This is the outer shell of an outdoor 12 kV fuse that hangs with its open end down, and it must hold in up to 100 bar for a moment while an arc burns inside. It fits without a gap round a fibre liner 15.96 mm outside, ends flush with the liner at both ends, and has its top 15 mm bonded with 0.1 mm of glue a side into a metal collar that is 27 mm outside and must keep at least 2 mm of wall. Below the collar at least 160 mm of rain-proof surface must insulate, the whole shell may be 210 mm long, and 30,000 are needed a year.

Pressure and weather together call for glass cloth in epoxy. I wind it directly on the liner, so the resin fills the joint and the shell backs the weaker fibre everywhere. Winding wants one constant section, so it is a plain cylinder.

The inside is 16. With an 18 outside, 100 bar would give 10 × (9² + 8²)/(9² − 8²) = 85 MPa of hoop stress; with 22 it is 32 MPa, which leaves room for poor layers and ageing. An outside of 22 plus the glue makes a 22.2 socket and leaves the collar 2.4 of wall.

The length is 196: 15 in the collar and 181 of insulating surface. Paint protects the resin from sun, but the bonded end stays bare so that the glue grips the laminate.

The model, in build123d:

```python
"""Tube."""

from build123d import *

TUBE_D, TUBE_L = 22, 196
LINER_D = 16
outside = TUBE_D
inside = LINER_D
length = TUBE_L

with BuildPart() as piece:
    with BuildSketch():
        Circle(outside / 2)
        Circle(inside / 2, mode=Mode.SUBTRACT)
    extrude(amount=length)

result = piece.part
```
